- Moving end of an air muscle on a finger exoskeleton: it seals the muscle and pulls a lever.
- Lever: plastic sheet, 5 mm ± 0.15, turning on a 3 × 10 mm dowel. Datum is that dowel, distances run along the muscle. With the hand shut, the lever reaches 14.5 mm from the dowel near the muscle's line and 17.6 mm at 5.5 mm beside it.
- Knuckle bearing: a hub of 5 mm radius, centred 13 mm along and 8.5 mm beside the muscle's line when shut.
- Muscle: silicone tube, 7 mm bore, bound with thread; over it a 0.5 mm braid under a crimped sleeve from 20 to 31.5 mm. The sleeve is 9.7 mm inside, with a bead of 8 mm inside diameter at 24 mm.
- Pull 211 N, pressure 4.2 bar.
- 120 a year.

The knuckle sets the shape. A round 11 mm body would reach within 3 mm of the hub's centre, where the hub itself needs 5. So the fork is milled down to 5.5 mm wide, which clears it by 0.75 mm. The full diameter returns only at 19 mm, past the lever's reach.

The slot is 5.6 mm wide for the sheet and its scatter, and 17.5 mm deep from the dowel. The dowel sits snug in 2.98 mm holes, so the lever turns on it. Beside those holes the two cheeks keep about 11 mm², or 19 MPa at full pull.

The rear end has an 8 mm barb and a 7.2 mm neck for the silicone, then 8.7 mm lands and a 7 mm groove for braid and bead. Its 5.2 mm bore is blind and stops 1.4 mm short of the slot, so no air escapes. Aluminium 6061-T6 is turned first, then milled.

CAD program (OpenSCAD, mm):

```openscad
// Clevis plug.

$fn = 96;
eps = 0.01;

SHEET = 5;
POCKET_PLAY = 0.3;
EDGE = 0.3;
LEAD = 0.5;
PIN_SNUG = 2.98;
FORK = SHEET + 2 * POCKET_PLAY;

STEM_D = 8;
STEM_TIP_D = 6.4;
STEM_NOSE = 2.5;
STEM_LAND = 0.8;
NECK_D = 7.2;
STEM_L = 4;

PLUG_D = 8.7;
PLUG_BORE = 5.2;
GROOVE_D = 7;
GROOVE_AT = 7.5;
GROOVE_W = 5;

CRIMP_L = 11.5;
CLEVIS_BORE_L = 11;

CLEVIS_D = 11;
CLEVIS_W = 5.5;  // narrow, to pass close by the knuckle
CLEVIS_BEVEL = 1;

// from its pin
CLEVIS_NOSE = 3.5;
CLEVIS_ROOT = 17.5;
CLEVIS_FLANGE = 19;
CLEVIS_BACK = 20;

// A plug from the floor of its bore, round its inner end at start, to behind its groove.
function stem(start, depth) =
    let (
        r = STEM_D / 2,
        R = PLUG_D / 2,
        G = GROOVE_D / 2,
        low = GROOVE_AT - GROOVE_W / 2,
        high = GROOVE_AT + GROOVE_W / 2,
        points = [
            [0, depth + 0.3 * PLUG_BORE],
            [PLUG_BORE / 2, depth],
            [PLUG_BORE / 2, -STEM_NOSE],
            [STEM_TIP_D / 2, -STEM_NOSE],
            [r, 0],
            [r, STEM_LAND],
            [NECK_D / 2, STEM_LAND],
            [NECK_D / 2, STEM_L],
            [R, STEM_L],
            [R, low],
            [G, low],
            [G, high],
            [R, high]
        ]
    )
    [for (p = points) [p[0], start - p[1]]];

module body() {
    R = CLEVIS_D / 2;
    rotate_extrude()
        polygon(concat(
            stem(CLEVIS_BACK + CRIMP_L, CLEVIS_BORE_L),
            [
                [PLUG_D / 2, CLEVIS_BACK],
                [R - EDGE, CLEVIS_BACK],
                [R, CLEVIS_BACK - EDGE],
                [R, CLEVIS_BEVEL - CLEVIS_NOSE],
                [R - CLEVIS_BEVEL, -CLEVIS_NOSE],
                [0, -CLEVIS_NOSE]
            ]
        ));
}

// the fork, with its lead-in
module fork() {
    rotate([90, 0, 0])
        linear_extrude(2 * CLEVIS_D, center = true)
            polygon([
                [-FORK / 2, CLEVIS_ROOT],
                [-FORK / 2, LEAD - CLEVIS_NOSE],
                [-FORK / 2 - LEAD, -CLEVIS_NOSE],
                [-FORK / 2 - LEAD, -CLEVIS_NOSE - eps],
                [FORK / 2 + LEAD, -CLEVIS_NOSE - eps],
                [FORK / 2 + LEAD, -CLEVIS_NOSE],
                [FORK / 2, LEAD - CLEVIS_NOSE],
                [FORK / 2, CLEVIS_ROOT]
            ]);
}

module flats() {
    translate([0, 0, -CLEVIS_NOSE - eps])
        linear_extrude(CLEVIS_FLANGE + CLEVIS_NOSE + eps)
            difference() {
                square(2 * CLEVIS_D, center = true);
                square([2 * CLEVIS_D + 2 * eps, CLEVIS_W], center = true);
            }
}

module pin_hole() {
    rotate([0, 90, 0])
        cylinder(d = PIN_SNUG, h = 2 * CLEVIS_D, center = true);
}

difference() {
    body();
    fork();
    flats();
    pin_hole();
}
```
